Where a flat three-core lead, 3.6 x 1.2 mm, leaves a small servo, something has to grip it and keep the wall from chafing it. The opening is a notch 5.0 mm wide and 2.6 mm high in a plastic wall 1.1 mm thick. It is open at the top until the next case section closes it. The lead's centre runs 1.2 mm above the notch's floor. Just inside the wall, a motor hangs 1.9 mm above that floor, and two corner posts stand 6.8 mm apart, one on each side of the notch. Users tug at the lead and the helicopter vibrates, outdoors in dry weather and near grease. 30,000 a year.

Grip and protection both call for something soft, and nitrile rubber stands grease. The middle is 5.3 x 2.9 mm, which is 0.15 mm a side more than the notch. Closing the case squeezes it on to the lead, with no clamp or glue.

Two shapes keep it in the wall. Outside is a boot 1 mm long and 3.8 mm high, taller than the notch, so the grommet can't be pushed in. Inside are ears 7 mm wide and 0.8 mm thick, which a pull on the lead draws against the wall. They stop 1.8 mm above the floor, under the motor. They are 0.1 mm a side wider than the gap between the corner posts, and the rubber gives that much.

The slot has the lead's own size, 3.6 x 1.2 mm with round ends. The ears end level with its top, so with round ends there too, the rubber over them would thin to nothing and tear. Through the ears the slot is therefore open straight up at its full width of 3.6 mm, which leaves 1.7 mm of ear on each side of the lead and 0.6 mm below it. The grommet is pressed in a mould parted level with the lead. A loose blade forms the slot and its opening, and is drawn out on the side of the ears.

The model, in build123d:

```python
"""Grommet. Along x from the outside of the end wall, about the middle core of the lead."""

from build123d import *

DRAFT = 1
WALL = 1.1
FLOOR = 1
PLAY = 0.05  # what the gap between boot and ears has over the wall's thickness
MIDDLE_Z = 3.6
EDGE_R = 0.3
BOARD_T = 0.8
BOARD_Z = MIDDLE_Z - BOARD_T
CORE_D = 1.2
LEAD_Z = BOARD_Z - CORE_D / 2
GROMMET_W, GROMMET_BOOT_L, GROMMET_BOOT_H = 5.3, 1, 3.8
GROMMET_EAR_W, GROMMET_EAR_T = 7, 0.8
GROMMET_SQUEEZE = 0.15  # a side: the closed case grips the lead through it

with BuildPart() as grommet:
    with BuildSketch(Plane.YZ):
        with Locations((0, (FLOOR + MIDDLE_Z) / 2 - LEAD_Z)):
            Rectangle(GROMMET_W, MIDDLE_Z - FLOOR + 2 * GROMMET_SQUEEZE)
    extrude(amount=WALL + PLAY)
    with BuildSketch(Plane.YZ):
        RectangleRounded(GROMMET_W, GROMMET_BOOT_H, EDGE_R)
    extrude(amount=GROMMET_BOOT_L, dir=(-1, 0, 0), taper=3 * DRAFT)
    with BuildSketch(Plane.YZ.offset(WALL + PLAY)):
        with Locations((0, FLOOR - LEAD_Z)):
            Rectangle(GROMMET_EAR_W, BOARD_Z - FLOOR, align=(Align.CENTER, Align.MIN))
        # The ears end level with the top of the slot, so it is open upward through them
        Rectangle(3 * CORE_D, CORE_D, align=(Align.CENTER, Align.MIN), mode=Mode.SUBTRACT)
    extrude(amount=GROMMET_EAR_T)
    with BuildSketch(Plane.YZ):
        SlotOverall(3 * CORE_D, CORE_D)
    extrude(amount=2 * WALL, both=True, mode=Mode.SUBTRACT)

result = grommet.part
```
